We need the piece that joins three folding legs to the centre tube of a portable equipment stand.

The tube is vertical, Ø40 mm with a 2 mm wall, and a Ø35 mm mast slides inside it, down past the legs' bolts. Take its axis as datum. Each leg is a Ø25 mm tube and swings on a horizontal M6 bolt 46 mm from that axis; the three are spaced at 120°. In use a leg splays 36° from vertical. It runs 13 mm past its bolt and ends in a 3 mm plug. Level with the bolts, and midway between the legs, the tube has three 5.2 mm holes.

If the stand leans onto one foot, that leg's bolt takes about 600 N and the tube 400 N downward. It stands outdoors in all weathers. 200 a year.

Three legs have to swing without wobbling sideways, so each gets a fork. The slot is 25.4 mm wide for the 25 mm leg, between ears 6 mm thick. At 600 N the bolt presses on them with 600 / (2 × 6 × 6) = 8 MPa, so strength isn't the limit.

The leg's upper end sets the slot's depth. At 36° its plug comes within 27 mm of the tube's axis. The slot stops at 25 mm, which clears it by 2 mm and leaves 4.8 mm of metal to the 40.4 mm bore.

Between the forks the ring is 7.8 mm thick, enough for an M5 thread. Three screws there enter the tube's holes, and adhesive fills the bore's 0.2 mm gap. The screws are 10 mm long: 7.8 + 0.2 + 2 = 10 mm brings their tips level with the inside of the tube, and longer ones would block the mast.

The outline is the same through its 24 mm height, so it is milled from 6061 plate, then cross-drilled in a jig, tumbled and powder-coated.

The part in CadQuery (millimetres):

```python
"""Leg collar."""

from math import hypot
import cadquery as cq

CLEAR = {3: 3.4, 4: 4.5, 5: 5.5, 6: 6.6, 8: 9, 12: 12.2, 16: 16.2, 20: 20.2}
SLEEVE_TUBE_D = 40
COLLAR_PLAY = 0.4
LEG_D = 25
LEG_ANGLES, LEG_PIVOT_R = (-90, 30, 150), 46
SPIDER_D = 56
SPIDER_FILLET = 6.5
LEG_COLLAR_H = 24
FORK_ROOT = 25
EAR_T = 6
EAR_R = 11

CLEVIS_GAP = LEG_D + COLLAR_PLAY
CLEVIS_W = CLEVIS_GAP + 2 * EAR_T


def turned(shape, angle):
    return shape.rotate((0, 0, 0), (0, 0, 1), angle)


def rounded_bar(start, length, width, height, radius):
    """A bar along x from start, with rounded upright edges."""
    return (
        cq.Workplane("XY")
        .box(length, width, height)
        .edges("|Z")
        .fillet(radius)
        .translate((start + length / 2, 0, 0))
    )


def spider(height, width, gap):
    """A ring on the outer tube with a fork toward each leg."""
    reach = LEG_PIVOT_R + EAR_R
    body = cq.Workplane("XY").circle(SPIDER_D / 2).extrude(height / 2, both=True)
    lug = rounded_bar(0, reach, width, height, 2)
    for a in LEG_ANGLES:
        body = body.union(turned(lug, a))
    body = (
        body.edges("|Z")
        .filter(lambda e: abs(hypot(e.Center().x, e.Center().y) - SPIDER_D / 2) < 0.01)
        .fillet(SPIDER_FILLET)
    )

    slot = rounded_bar(FORK_ROOT, reach, gap, height, SPIDER_FILLET)
    pin = (
        cq.Workplane("XZ", origin=(LEG_PIVOT_R, 0, 0))
        .circle(CLEAR[6] / 2)
        .extrude(width / 2, both=True)
    )
    for a in LEG_ANGLES:
        body = body.cut(turned(slot, a)).cut(turned(pin, a))

    bore = (
        cq.Workplane("XY")
        .circle((SLEEVE_TUBE_D + COLLAR_PLAY) / 2)
        .extrude(height / 2, both=True)
    )
    return body.cut(bore)


result = spider(LEG_COLLAR_H, CLEVIS_W, CLEVIS_GAP)

# radial screw holes, one opposite each leg
screw = cq.Workplane("YZ", origin=(SPIDER_D / 2 - 10, 0, 0)).circle(5 / 2).extrude(10)
for a in LEG_ANGLES:
    result = result.cut(turned(screw, a + 180))
```
